We need a carrier for the 24 V winding of a small magnetic brake: 960 turns of 0.16 wire, 8 W, up to 115 °C.

It lies in a steel cup. Datum: the cup's floor, z = 0, z towards the open end, y up from the axis. The cup's bore is 33.4 and a steel tube of 20.98 stands in its middle. A moving armature comes down to z = 11.5, with rivet heads reaching 1.2 further in. The cup's wall has a slot 5 wide towards +y, open at the rim; beyond the wall you have room out to radius 24. Out there your part must carry a two-pin socket, which faces −z. Its pins are 0.32 square, 1.25 apart, centred at y = 20.55, and reach 2.3 past the socket's seat at z = 0. Both wire ends must get to them without being pinched. 5,000 a year, bedded in epoxy.

The part has to insulate, stand 115 °C and hold solder pins, so I mould it in PBT-GF30.

It is 9.9 long, which leaves 0.4 under the armature's rivet heads. The bore of 21.3 clears the tube. Walls are 0.9, and 1.4 at the front cheek, which carries the socket. That leaves a channel 7.6 wide from radius 11.55 to the rim at 16.5, about 36 mm² of it filled by the 960 turns.

The front cheek grows into a lug 4.4 wide, which slides down the cup's slot and ends at 22.8. A small slot through it takes both pins. A groove 0.4 deep runs along the lug from the winding to the pins, so the wire ends lie sunk where they pass the cup's wall.

Two side jaws form the channel, so its cheeks lean by 1°. One jaw shapes the lug and groove as well.

CAD program (CadQuery, mm):

```python
"""Brake bobbin."""

from math import radians, tan
import cadquery as cq

MOULD_DRAFT, MOULD_R, MOULD_PLAY = 1, 0.4, 0.2
OUTER_BORE_D = 33.4
BOBBIN_L = 9.9
BOBBIN_BORE_D = 21.3
BOBBIN_WALL = 0.9
BOBBIN_FRONT = 1.4
BOBBIN_DRAFT = 1
LUG_W = 4.4
LUG_END = 22.8
WIRE_WAY_W, WIRE_WAY_DEPTH, PIN_SLOT = 2.4, 0.4, (2.2, 1)  # both ends of the winding run in a groove to the socket's pins
BRAKE_PINS_Y = 20.55


def lean(height, angle):
    return height * tan(radians(angle))


def section(points):
    """A half section through the axis, from (radius, z) corners."""
    return cq.Workplane("XZ").polyline(points).close()


def rims(part, *heights):
    """The edges that lie level at the heights."""
    return part.edges("%CIRCLE").filter(lambda e: any(abs(e.Center().z - z) < 1e-4 for z in heights))


CHANNEL_R = BOBBIN_BORE_D / 2 + BOBBIN_WALL


def channel(out):
    """The bobbin's winding channel, out to that radius."""
    run, back = lean(out - CHANNEL_R, BOBBIN_DRAFT), BOBBIN_L - BOBBIN_WALL
    return [(out, BOBBIN_FRONT - run), (CHANNEL_R, BOBBIN_FRONT), (CHANNEL_R, back), (out, back + run)]


def tapered_strip(width, end):
    """A strip from the axis toward +y, whose sides each lean in by half the jaws' draft; a negative width at its end leans them out."""
    tip, root = abs(width) / 2, abs(width / 2 + lean(end, BOBBIN_DRAFT / 2))
    return cq.Workplane("XY").polyline([(root, 0), (tip, end), (-tip, end), (-root, 0)]).close()


hole, rim, beyond = BOBBIN_BORE_D / 2, OUTER_BORE_D / 2 - MOULD_PLAY, LUG_END + 1
mouth_r, (tip, root, *_) = hole + lean(BOBBIN_L / 2, MOULD_DRAFT), channel(beyond)

groove = section(
    [(r, z - WIRE_WAY_DEPTH) for r, z in (root, tip)] + [(beyond, BOBBIN_L / 2), (CHANNEL_R, BOBBIN_L / 2)]
).revolve(360, (0, 0, 0), (0, 1, 0))
groove = rims(groove, BOBBIN_FRONT - WIRE_WAY_DEPTH).fillet(MOULD_R)
groove = groove.intersect(tapered_strip(-WIRE_WAY_W, beyond).extrude(BOBBIN_L))

bobbin = section(
    [(mouth_r, 0), (beyond, 0), tip, *channel(rim)[1:], (rim, BOBBIN_L), (mouth_r, BOBBIN_L), (hole, BOBBIN_L / 2)]
).revolve(360, (0, 0, 0), (0, 1, 0))
bobbin = rims(bobbin, BOBBIN_FRONT, BOBBIN_L - BOBBIN_WALL).fillet(MOULD_R)

# The front cheek with its lug, and the pins' slot
around = (
    cq.Workplane("XY")
    .circle(2 * beyond)
    .circle(rim)
    .extrude(BOBBIN_FRONT)
    .cut(tapered_strip(LUG_W, LUG_END).extrude(BOBBIN_FRONT))
)
pin_slot = cq.Workplane("XY").center(0, BRAKE_PINS_Y).slot2D(*PIN_SLOT).extrude(BOBBIN_FRONT)

result = bobbin.cut(around).cut(pin_slot).cut(groove)
```
